We need the hub that carries a conveyor chain wheel on its shaft. The wheel is a stainless plate, 14 mm thick, with a 62 mm bore and ten teeth. The shaft measures 39.98 mm and has no shoulder here, so the hub must slide to its place and stay there.

The key is 12 × 8 × 40 mm with round ends. Its middle lies 15 mm inboard of the wheel's middle, and its top stands 23 mm from the shaft's axis. Both keyways of a shaft are in line. Straight rods join the two chains, so the two wheels must keep step.

If one chain jams, a single hub takes the motor's full 190 N m. Inboard of the wheel, stay within 60 mm of the axis, as the belt passes there. Everything is wet with alkaline wash at 65 °C or rinse water at up to 80 °C. Four go in each machine, 160 a year.

The hub must pass 190 N m from a key to a plate wheel and hold that wheel square and in step. I turn it from 304 bar, which stands the wash and welds to the stainless wheel.

A 61.95 mm spigot centres the wheel's 62 mm bore, and the 70 mm collar behind it gives a shoulder to sit against. The wheel is then TIG-welded on.

The hub is 44 mm long, so it covers the 40 mm key with 2 mm to spare at each end. The key pushes with 190 / 0.02 = 9,500 N. On 3 mm of height and 28 mm of straight flank that is 113 MPa.

The keyway is broached right through, and a jig sets it under a tooth gap. All four hubs are therefore alike, and the wheels of a shaft line up.

An M8 set screw bears on the key and stops the hub from sliding. It sits 16 mm from the wheel's face, clear of the weld.

CAD program (build123d, mm):

```python
"""Sprocket hub. About its wheel's middle; a jig sets the keyway, on +x, under a roller seat, so that both chains keep step."""

from build123d import *

EDGE = 1  # chamfer on turned pieces
KEYS = {28: (8, 7, 4), 40: (12, 8, 5)}  # DIN 6885, by shaft: width, height, depth in the shaft
SHAFT_D = 40
CHAIN_X = 616
HUB_D = 70
HUB_L = 30
HUB_SCREW_X = 593
TOOTH_W = 14
HUB_SPIGOT, HUB_PLAY = 62, 0.05  # the plate wheel is welded on its hub's spigot
HUB_KEYWAY = 3.3


def along(x=0):
    """The plane at x, with y and z as its own axes."""
    return Plane.YZ.offset(x)


def level(z=0):
    return Plane.XY.offset(z)


def slab(x0, x1, y0, y1, z0, z1, mode=Mode.ADD):
    with Locations(((x0 + x1) / 2, (y0 + y1) / 2, (z0 + z1) / 2)):
        Box(abs(x1 - x0), abs(y1 - y0), abs(z1 - z0), mode=mode)


def boss(plane, d, length, at=((0, 0),), bore=0, mode=Mode.ADD):
    with BuildSketch(plane) as s:
        with Locations(*at):
            Circle(d / 2)
            if bore:
                Circle(bore / 2, mode=Mode.SUBTRACT)
    extrude(s.sketch, amount=length, dir=plane.z_dir, mode=mode)


def drill(plane, d, depth, at=((0, 0),)):
    boss(plane, d, depth, at, mode=Mode.SUBTRACT)


def rims(builder, d):
    return builder.edges().filter_by(GeomType.CIRCLE).filter_by(lambda edge: abs(2 * edge.radius - d) < 0.01).sort_by(Axis.Z)


key = KEYS[SHAFT_D][0]
with BuildPart() as p:
    boss(level(TOOTH_W / 2), HUB_D, HUB_L)
    boss(level(-TOOTH_W / 2), HUB_SPIGOT - HUB_PLAY, TOOTH_W)
    drill(level(-TOOTH_W / 2), SHAFT_D, TOOTH_W + HUB_L)
    chamfer([*rims(p, SHAFT_D), rims(p, HUB_D)[-1], rims(p, HUB_SPIGOT - HUB_PLAY)[0]], EDGE)
    slab(0, SHAFT_D / 2 + HUB_KEYWAY, -key / 2, key / 2, -TOOTH_W / 2, TOOTH_W / 2 + HUB_L, Mode.SUBTRACT)  # DIN 6885 key 12 x 8
    drill(along(), 8, HUB_D / 2, [(0, CHAIN_X - HUB_SCREW_X)])

result = p.part
```
